- Closes a servo's gear chamber, holds its shafts' upper ends and mounts it. 100,000 a year, outdoors in spray.
- Datum: seam's centre, z up, y toward the output. The 40 x 20 body below has a 0.7 cord ring and lips, 17 x 37 outside, that enter by 0.9.
- Tray: face at z 2, screws on 48 x 10 in rubber mounts for 4.5 holes; 60 long at most.
- Output, y 9.6: 6 x 10 x 2.5 bearing from z 8, 33 N sideways; above it a 6 x 1 ring on a 5.98 shaft. The horn turns above z 12.6.
- Output gear: 16.6 across, up to z 4.35; its lug, radius 7.2, half-angle 16°, up to z 7.35, must stop at ±95° from +y with 0.35 N m.
- Gear pins, 1.5 mm: y -1.15 (39 N) and y -9.85, tips at z 9.8. Gears reach z 7.75.
- Screws: 2 mm from below at (±7.2, ±17.2), tips z 5.2; 1.4 x 14 from above at (±7.65, 2.75), tips z -4.2, heads 3.2 x 0.8, each on a 0.5 cord ring.
- Label: 14.8 x 10.

Bearing pocket, seal gland and pin sockets must line up with the body below, so all of them are in one ABS moulding with a straight pull. The pocket is 10.02 mm, a slip fit for the ring that stands still. Above it a 7.6 mm gland squeezes the shaft's ring by 19%.

The mounting tabs are 2.7 mm thick and 54.2 mm long overall, with a rib along the middle. Each 4.5 mm hole opens to the end through a 2.5 mm slot.

Two blocks, tied to the bearing's housing and the side wall, meet the lug. At a mean radius of 6.25 mm the one it meets takes 0.35 / 0.00625 = 56 N.

The small screws stand in pockets cut into the sides of the raised crown. Cheeks run from there down to the seam, so the screws' pull doesn't bend the roof. Each head seats round a ring in a 0.37 mm recess. The long screws form 5.2 mm of thread in corner posts.

CAD program (build123d, mm):

```python
"""Top cover. Here z runs from the servo's underside, so the brief's seam is at z 26.5; the motor end is at -y."""

from collections import namedtuple
from functools import cache
from math import atan2, cos, radians, sin, tan
from build123d import *

case_w, case_l, corner_r = 20, 40, 0.8  # at the upper seam
wall = 1.25
wall_draft = 0.5
boss_draft = 1
edge_r = 0.3
inside_r = 0.4
lower_seam = 5.75
upper_seam = 26.5
side_wall = 1.45  # wide enough to cover the seam's ring
shoulder_z, crown_z = 35.1, 37.3
nose_z, nose_knee_y, nose_blend_r = 33.1, -7.5, 40  # the shoulders fall toward the motor end
tail_y, tail_z = 17.6, 33.1  # chamfer at the shaft end
crown_w, crown_r, crown_blend_r, crown_draft = 17.6, 9.4, 4, 2
slope_foot_y, slope_top_y = -19.5, -15.1
panel_w, panel_l, panel_deep, panel_r, panel_drop, panel_flare, panel_blend_r = 15, 4.3, 0.25, 0.4, 0.2, 48, 0.4
frame_w, frame_l, frame_y, frame_h, frame_rim, frame_r = 16.6, 11.8, -7.9, 0.7, 0.8, 0.7
label_r = 0.5
label_z = 37.4
step_d, step_z, boss_d, boss_z = 12.8, 38.5, 11.2, 38.9
spokes, spoke_w, spoke_h, spoke_r = 6, 1, 0.5, 8.5
tab_span, tab_w, tab_z, tab_t, tab_r = 54.2, 19, 28.5, 2.7, 2
mount_across, mount_along, mount_d, mount_slot = 10, 48, 4.5, 2.5
tab_rib_w, tab_rib_h, tab_rib_span = 1.4, 1, 50
relief_y, relief = 19.3, 0.12  # under the tabs the end walls stand back a little
notch_z = 1.7
corner_x = 7.2
corner_y = 17.2
corner_boss_r = 1.85
case_screw_d = 2
case_screw_l = 30
waist_x, waist_y, ear_z, ear_r, ear_pocket_r, ear_blend_r = 7.65, 2.75, 36.3, 1.95, 1.75, 0.25
top_screw_d = 1.4
waist_pad_r = 2.3
waist_pad_z = 34.7
cheek_x, cheek_t = 7.2, 1.3
screw_play = 0.2
pilot = 0.8
tip_room = 0.6
screw_gland = 0.62
screw_gland_deep = 0.37
gland_d = 7.6
gland_h = 1.15
shaft_hole_d = 6.25
lead_in = 0.3
Stage = namedtuple("Stage", "module pinion wheel pinion_shift wheel_shift pressure_angle addendum pinion_thin wheel_thin")
stage_2 = Stage(0.3, 11, 47, 0.35, -0.35, 20, 1, 0, 0.13)  # contact ratio 1.47
stage_4 = Stage(0.5, 11, 32, 0.3, -0.3, 25, 0.9, 0.08, 0)  # short, steep teeth bear a stall; contact ratio 1.22


def centres(stage):
    return stage.module * (stage.pinion + stage.wheel) / 2


output_y = 9.6
middle_y = output_y - centres(stage_4)
second_y = middle_y - centres(stage_2)
deck_z = 22.5
hair, gear_room, gear_gap, gear_float, output_float = 0.05, 0.25, 0.3, 0.2, 0.2  # the floats are end play
first_face, second_face, output_face, third_face = 1.1, 1.6, 4.8, 3.1
first_z = deck_z + gear_room
second_z = first_z + first_face + gear_gap
output_z = third_z = second_z + second_face + gear_gap
third_h = output_face + gear_gap + third_face
pin_socket = 1.52
middle_pin_z, middle_pin_l, second_pin_z, second_pin_l, pin_boss_r = 21.3, 15, 25.3, 11, 1.7
lug_half = 16
stop_in = 5.3
stop_angle = 95
stop_t = 2.6
bearing_z = 34.5
bearing_d = 10
bearing_h = 2.5
housing_wall = 1.1
bearing_play = 0.02
slope = tan(radians(wall_draft))
ceiling_z = crown_z - wall
gland_z = bearing_z + bearing_h + output_float
pin_boss_z = third_z + third_h + gear_float - hair
corners = [(sx * corner_x, sy * corner_y) for sx in (1, -1) for sy in (1, -1)]
waist = [(waist_x, waist_y), (-waist_x, waist_y)]
ON = (Align.CENTER, Align.CENTER, Align.MIN)


def level(z):
    return Plane.XY.offset(z)


def outline(inset, z, least_r=0.5):
    """The case's plan at height z, set in from the upper seam's."""
    with BuildSketch(level(z)) as plan:
        RectangleRounded(case_w - 2 * inset, case_l - 2 * inset, max(corner_r - inset, least_r))
    return plan.sketch


def post(r, z0, z1, taper=wall_draft):
    """A round boss or core pin of radius r at z0, slimmer toward z1."""
    end_r = r - abs(z1 - z0) * tan(radians(taper))
    with BuildPart() as pin:
        with BuildSketch(Plane.XZ):
            Polygon((0, z0), (r, z0), (end_r, z1), (0, z1), align=None)
        revolve()
    return pin.part


def drafted(plan, height, taper=wall_draft):
    """A level sketch drawn up (or down, if height is negative), its walls leaning in on the way."""
    neutral = Plane((0, 0, plan.faces()[0].center().Z), z_dir=(0, 0, height))
    with BuildPart() as prism:
        extrude(plan, amount=height, dir=(0, 0, 1))
    with BuildPart() as leaning:
        for solid in prism.solids():
            add(solid.draft(solid.faces().filter_by(lambda f: abs(f.normal_at().Z) < 0.5), neutral, taper))
    return leaning.part


def pad(w, l, h, corner, edge):
    """A raised pad or rib with round corners and a round top edge."""
    with BuildPart() as raised:
        with BuildSketch(mode=Mode.PRIVATE) as plan:
            RectangleRounded(w, l, corner)
        add(drafted(plan.sketch, h, crown_draft))
        fillet(raised.faces().sort_by(Axis.Z)[-1].edges(), edge)
    return raised.part


def mouth(r, z, way, size=lead_in):
    """The lead-in of a hole that runs up (1) or down (-1) from z."""
    return post(r + size, z, z + way * (size + 0.05), 45)


def top_rim(part):
    """The edges where a part's upper faces meet its sides."""
    return [e for f in part.faces() if f.normal_at().Z > 0.5 for e in f.edges() if e.bounding_box().size.Y > 0.1]


def corner_posts(r, z):
    """The four screw posts in plan, each joined fully to its corner."""
    reach = 2 * r + 2
    with BuildSketch(level(z)) as posts:
        with Locations([(x * (1 + (reach / 2 - r) / corner_x), y * (1 + (reach / 2 - r) / corner_y)) for x, y in corners]):
            RectangleRounded(reach, reach, r)
    return posts.sketch


def shoulder_profile(drop=0):
    """The top cover from the side, without its crown."""
    end = case_l / 2
    with BuildSketch(Plane.YZ) as side:
        Polygon((-end, lower_seam), (end, lower_seam), (end, tail_z - drop), (tail_y - drop / 3, shoulder_z - drop),
                (nose_knee_y, shoulder_z - drop), (-end, nose_z - drop), align=None)
        fillet(side.vertices().filter_by(lambda v: abs(v.X - nose_knee_y) < 0.01), nose_blend_r)
    return side.sketch


slope_angle = atan2(crown_z - nose_z, slope_top_y - slope_foot_y)


def crown_profile(inset=0):
    """The crown from the side: flat on top, sloping at the motor end."""
    low, top, shift = tab_z + tab_t, crown_z - inset, inset * tan(slope_angle / 2)
    foot = slope_top_y + shift - (top - low) / tan(slope_angle)
    with BuildSketch(Plane.YZ) as side:
        Polygon((foot, low), (case_l, low), (case_l, top), (slope_top_y + shift, top), align=None)
        fillet(side.vertices().group_by(Axis.Y)[-1].sort_by(Axis.X)[0], 1)
    return side.sketch


def crown_plan(inset, z):
    with BuildSketch(level(z)) as plan:
        with Locations((0, output_y)):
            Circle(crown_r - inset)
            Rectangle(crown_w - 2 * inset, output_y - slope_foot_y - inset, align=(Align.CENTER, Align.MAX))
        fillet(plan.vertices().filter_by(lambda v: 0 < v.Y < output_y and abs(abs(v.X) - crown_w / 2 + inset) < 0.01), crown_blend_r + inset)
    return plan.sketch


def gear_chamber():
    """The room inside the top cover, with its bosses, pillars and stops left standing."""
    with BuildPart() as loft_room:
        add(drafted(crown_plan(wall, shoulder_z - 3 * wall), crown_z - shoulder_z + 3 * wall))
        extrude(crown_profile(wall), amount=case_w, both=True, mode=Mode.INTERSECT)
        fillet(top_rim(loft_room), inside_r)
    with BuildPart() as room:
        add(drafted(outline(side_wall, upper_seam), shoulder_z - upper_seam))
        extrude(shoulder_profile(wall), amount=case_w, both=True, mode=Mode.INTERSECT)
        add(loft_room.part)
        add(drafted(corner_posts(corner_boss_r + (crown_z - upper_seam) * 2 * slope, crown_z), upper_seam - crown_z, boss_draft), mode=Mode.SUBTRACT)
        with Locations(waist):
            add(post(waist_pad_r, crown_z, waist_pad_z, boss_draft), mode=Mode.SUBTRACT)
        # Beside each top screw two cheeks run down to the seam and take its pull.
        with BuildSketch(level(ceiling_z), mode=Mode.PRIVATE) as plan:
            with Locations((0, waist_y)):
                with GridLocations(2 * cheek_x + case_w / 4, top_screw_d + screw_play + cheek_t, 2, 2):
                    Rectangle(case_w / 4, cheek_t)
        add(drafted(plan.sketch, upper_seam - ceiling_z), mode=Mode.SUBTRACT)
        with Locations((0, middle_y), (0, second_y)):
            add(post(pin_boss_r, crown_z, pin_boss_z), mode=Mode.SUBTRACT)
        with Locations((0, output_y)):
            add(post(bearing_d / 2 + housing_wall, crown_z, bearing_z), mode=Mode.SUBTRACT)
        # Two blocks, tied to the bearing's housing and the wall, stop the output gear's lug.
        with BuildSketch(level(crown_z), mode=Mode.PRIVATE) as stops:
            with Locations(Location((0, output_y), 90 - stop_angle - lug_half)):
                with Locations((stop_in, 0)):
                    Rectangle(case_w / 4, stop_t, align=(Align.MIN, Align.MAX))
            mirror(about=Plane.YZ)
        add(drafted(stops.sketch, output_z + output_face + 2 * gear_room - crown_z), mode=Mode.SUBTRACT)
    return room.part


def mounting_tabs():
    with BuildPart() as tabs:
        with BuildSketch(level(tab_z), mode=Mode.PRIVATE) as plan:
            RectangleRounded(tab_w, tab_span, tab_r)
            with GridLocations(mount_across, mount_along, 2, 2):
                Circle(mount_d / 2, mode=Mode.SUBTRACT)
            with GridLocations(mount_across, tab_span, 2, 2):
                Rectangle(mount_slot, tab_span - mount_along, mode=Mode.SUBTRACT)
            fillet(plan.vertices().filter_by(lambda v: abs(abs(abs(v.X) - mount_across / 2) - mount_slot / 2) < 0.01), edge_r + 0.1)
        add(drafted(plan.sketch, tab_t))
        fillet(tabs.faces().sort_by(Axis.Z)[-1].edges(), edge_r)
        with Locations((0, 0, tab_z + tab_t)):
            add(pad(tab_rib_w, tab_rib_span, tab_rib_h, 0.5, 0.2))
    return tabs.part


def crown():
    """The raised top, with its sloping panel, label frame and ribbed boss."""
    with BuildPart() as top:
        foot_z = nose_z - wall / 2
        add(drafted(crown_plan(0, foot_z), crown_z - foot_z + 1, crown_draft))
        extrude(crown_profile(), amount=case_w, both=True, mode=Mode.INTERSECT)
        fillet(top_rim(top), edge_r)
        face = Plane((0, (slope_foot_y + slope_top_y) / 2, (nose_z + crown_z) / 2), (1, 0, 0), (0, -sin(slope_angle), cos(slope_angle)))
        with BuildSketch(face.offset(-panel_deep)):
            with Locations((0, -panel_drop)):
                RectangleRounded(panel_w, panel_l, panel_r)
        extrude(amount=2 * panel_deep, taper=-panel_flare, mode=Mode.SUBTRACT)
        floor, rim = top.faces().filter_by(face).sort_by(Axis(face.origin, face.z_dir))
        fillet(floor.edges() + rim.inner_wires()[0].edges(), panel_blend_r)
        with Locations((0, frame_y, crown_z)):
            add(pad(frame_w, frame_l, frame_h, frame_r, 0.25))
        with BuildSketch(level(label_z)):
            with Locations((0, frame_y)):
                RectangleRounded(frame_w - 2 * frame_rim, frame_l - 2 * frame_rim, label_r)
        extrude(amount=frame_h, mode=Mode.SUBTRACT)
        fillet(top.faces().sort_by(Axis.Z)[-1].inner_wires()[0].edges(), 0.25)
        with Locations((0, output_y, crown_z)):
            with PolarLocations((spoke_r + boss_d / 2) / 2, spokes, 90):
                add(pad(spoke_r - boss_d / 2, spoke_w, spoke_h, 0.35, 0.15))
        with BuildSketch(Plane.XZ.offset(-output_y)) as boss:
            lean = tan(radians(crown_draft))
            Polygon((0, ceiling_z), (step_d / 2 + wall * lean, ceiling_z), (step_d / 2 - (step_z - crown_z) * lean, step_z), (boss_d / 2, step_z),
                    (boss_d / 2 - (boss_z - step_z) * lean, boss_z), (0, boss_z), align=None)
            fillet(boss.vertices().group_by(Axis.Y)[1].sort_by(Axis.X)[-1], edge_r)
            fillet(boss.vertices().group_by(Axis.Y)[-1].sort_by(Axis.X)[-1], 0.15)
        revolve(axis=Axis((0, output_y, 0), (0, 0, 1)))
    return top.part


def ear_pocket():
    """The room for a top screw's head; its rim is rounded into the crown."""
    mouth_r, top = ear_pocket_r + (crown_z - ear_z) * tan(radians(crown_draft)), crown_z + hair / 2
    with BuildPart() as pocket:
        with BuildSketch(Plane.XZ) as side:
            Polygon((0, ear_z), (ear_pocket_r, ear_z), (mouth_r, top), (waist_pad_r, top), (waist_pad_r, boss_z), (0, boss_z), align=None)
            fillet(side.vertices().group_by(Axis.Y)[1].sort_by(Axis.X)[0], ear_blend_r)
        revolve()
    return pocket.part


@cache
def make_top_cover():
    with BuildPart() as cover:
        add(drafted(outline(0, upper_seam), crown_z - upper_seam))
        extrude(shoulder_profile(), amount=case_w, both=True, mode=Mode.INTERSECT)
        steep = cover.faces().filter_by(lambda f: abs(f.normal_at().Z) < 0.1)
        fillet([e for f in steep for e in f.edges() if e.bounding_box().min.Z > tab_z], edge_r)
        with BuildPart(mode=Mode.SUBTRACT):
            with Locations((0, 0, upper_seam)):
                with GridLocations(0, 2 * relief_y + wall, 1, 2):
                    Box(case_w, wall, tab_z - upper_seam, align=ON)
            add(drafted(outline(relief, tab_z), upper_seam - tab_z), mode=Mode.SUBTRACT)
        add(crown())
        add(mounting_tabs())
        with Locations(waist):
            add(post(ear_r, shoulder_z - wall / 2, ear_z, crown_draft))
            add(ear_pocket(), mode=Mode.SUBTRACT)
        add(gear_chamber(), mode=Mode.SUBTRACT)
        # Bearing pocket, shaft gland and shaft hole.
        with Locations((0, output_y)):
            add(post((bearing_d + bearing_play) / 2, bearing_z, gland_z, 0), mode=Mode.SUBTRACT)
            add(post(gland_d / 2, gland_z, gland_z + gland_h, 0), mode=Mode.SUBTRACT)
            add(post(shaft_hole_d / 2, gland_z + gland_h, boss_z, boss_draft), mode=Mode.SUBTRACT)
            add(mouth((bearing_d + bearing_play) / 2, bearing_z, 1), mode=Mode.SUBTRACT)
            add(mouth(gland_d / 2, gland_z, 1, 0.2), mode=Mode.SUBTRACT)
        for y, tip in ((middle_y, middle_pin_z + middle_pin_l), (second_y, second_pin_z + second_pin_l)):
            with Locations((0, y, pin_boss_z)):
                Cylinder(pin_socket / 2, tip + gear_float - pin_boss_z, align=ON, mode=Mode.SUBTRACT)
                add(mouth(pin_socket / 2, 0, 1), mode=Mode.SUBTRACT)
        with Locations(corners):
            add(post(pilot * case_screw_d / 2 + 0.03, upper_seam, notch_z + case_screw_l + 2 * tip_room), mode=Mode.SUBTRACT)
            add(mouth(pilot * case_screw_d / 2, upper_seam, 1, 0.2), mode=Mode.SUBTRACT)
        with Locations(waist):
            add(post((top_screw_d + screw_play) / 2 - 0.02, shoulder_z - wall, ear_z, 0), mode=Mode.SUBTRACT)
            add(post(top_screw_d / 2 + screw_gland, ear_z, ear_z - screw_gland_deep, 0), mode=Mode.SUBTRACT)
    return cover.part


result = make_top_cover()
```
